After the wires of a motor winding are drawn into a slot, something has to close the 2.5 mm mouth and keep them from the rotor, which turns at 6000 rpm just beyond. The slot is 120 mm long; under its tooth tips, at 31 mm radius, it is 5.65 mm wide and widens by 0.35 mm for each millimetre outward, and a 0.35 mm insulating liner covers its flanks and stands 2.5 mm out at both ends. There are 18 slots in each of 5,000 motors a year, the voltage reaches 300 V, the winding is cut off at 140 °C, and no piece may be folded in the shop.

A flat strip would close the mouth but leave a gap at each edge, where a wire could touch steel. I use a small channel with its back against the tooth tips and its legs pointing outward, inside the liner. Each leg laps the liner by 3.5 mm, so the insulation is continuous round the wires.

The back is 4.8 mm wide over a 2.5 mm mouth, so it can't be pushed through. The legs spread with the slot's flanks, and the bends are rounded to 0.4 mm inside.

It is 0.35 mm PET, bought as endless channel and cut to 125 mm, the liner's length, so both stand out equally from the core. PET's long-life limit is about 130 °C, so running close to the cut-off has to be proved by test.

CAD program (build123d, mm):

```python
"""Slot wedge."""

from math import cos, radians, tan
from build123d import *

CORE = 120
SLOTS = 18
TOOTH = 5.2
SLOT_PITCH = 360 / SLOTS
SLOT_TOP = 31
CUFF = 2.5
VARNISH = 0.03
CHANNEL = 0.35
WEDGE_LAP, WEDGE_BEND = 3.5, 0.4  # the wedge's legs lie inside the liner


def outline(points, plane=Plane.XZ):
    """A closed outline on a plane; a third number rounds that corner."""
    with BuildSketch(plane) as sketch:
        Polygon(*[p[:2] for p in points], align=None)
        for x, y, *radius in points:
            if any(radius):
                fillet(sketch.vertices().sort_by_distance((x, y, 0))[0], radius[0])
    return sketch.sketch


def level(z):
    return Plane.XY.offset(z)


def slot_side(x):
    """Half the slot's width at x; the teeth have parallel flanks."""
    return x * tan(radians(SLOT_PITCH / 2)) - TOOTH / 2 / cos(radians(SLOT_PITCH / 2))


LINER_TOP, WEDGE_INSET = SLOT_TOP + VARNISH, 2 * VARNISH + CHANNEL


def wedge_outline(inset, radius):
    """A channel under the teeth's tips, open toward the slot's floor."""
    side = (WEDGE_INSET + inset) / cos(radians(SLOT_PITCH / 2))
    half = [(x, slot_side(x) - side, r) for x, r in ((LINER_TOP + inset, radius), (LINER_TOP + WEDGE_LAP, 0))]
    return [(x, -y, r) for x, y, r in reversed(half)] + half


with BuildPart() as wedge:
    extrude(outline(wedge_outline(0, WEDGE_BEND + CHANNEL) + wedge_outline(CHANNEL, WEDGE_BEND)[::-1], level(-CUFF)), CORE + 2 * CUFF, dir=(0, 0, 1))

result = wedge.part
```
